Each end of a robot's balancing cylinder is an eye held in a cast fork, and this part joins them. Two per robot make 240 a year.

Distances run inward from the fork's outer face, where the part goes in:
- first lug, 0 to 32 mm, and second lug, 68 to 108, both reamed to 25 mm;
- between them an eye 35 wide, with a plain bush of 25 mm bore.

The outer face is flat for 74 mm across. It has two M6 threads, 12 deep, opposite each other on a 42 mm circle.

The eye pulls with up to 42 kN and swings with every arm movement. All turning must happen in the bush, never in the castings. The part must come out from the same side, with the cylinder unpressurised.

Two lugs share the pull, so a 24.96 mm pin sees 42 kN / (2 × 489 mm²) = 43 MPa in shear. Bending counts for more: with support at the lugs' inner edges it is 42 kN × 36 / 8 = 189 N m, or 124 MPa. Hardened 42CrMo4 carries that easily and gives the bush a hard surface to run on.

The shank is 108 mm long, which fills both lugs and ends flush. It has 0.04 mm of play in the reamed holes and a 1 mm chamfer to find the second lug.

To stop it turning in the castings, I turn a head in one piece with the shank, 56 mm across and 6 thick. Two 6.6 mm holes take M6 screws into the lug. They keep the pin in as well as still, so the far end needs no groove or clip. With both screws out, the pin has to come out by its head. That lies flat on the lug, and with its two plain holes alone it would give no hold. So the head also has two M8 threads right through, on the same 42 mm circle, midway between the screw holes. Two M8 screws, 25 mm long, press on the lug's face and lift the head by 19 mm, so that it can be gripped from behind.

CAD program (CadQuery, mm):

```python
"""Balancer pin."""

import cadquery as cq

LEAD_IN = 1

FOOT_X = (-186, 125)
CRANK_X = -78
PIN_D = 25
PIN_HEAD = (56, 6)
PIN_GRIP = CRANK_X - FOOT_X[0]
PIN_HOLE_CIRCLE = 42
PIN_SCREWS = 6.6  # keep a pin in, and make the bush the place that turns
PIN_JACKS = 8  # M8 for two screws that lift the head off the lug

PIN_SECTION = [
    (0, PIN_HEAD[1]),
    (0, -PIN_GRIP),
    (PIN_D / 2 - 0.02 - LEAD_IN, -PIN_GRIP),
    (PIN_D / 2 - 0.02, LEAD_IN - PIN_GRIP),
    (PIN_D / 2 - 0.02, 0),
    (PIN_HEAD[0] / 2, 0),
    (PIN_HEAD[0] / 2, PIN_HEAD[1] - LEAD_IN),
    (PIN_HEAD[0] / 2 - LEAD_IN, PIN_HEAD[1]),
]

result = (
    cq.Workplane("XZ")
    .polyline(PIN_SECTION)
    .close()
    .revolve(360, (0, 0), (0, 1))
    .faces(">Z")
    .workplane(origin=(0, 0, 0))
    .pushPoints([(0, PIN_HOLE_CIRCLE / 2), (0, -PIN_HOLE_CIRCLE / 2)])
    .hole(PIN_SCREWS)
    .faces(">Z")
    .workplane(origin=(0, 0, 0))
    .pushPoints([(PIN_HOLE_CIRCLE / 2, 0), (-PIN_HOLE_CIRCLE / 2, 0)])
    .hole(PIN_JACKS)
)
```
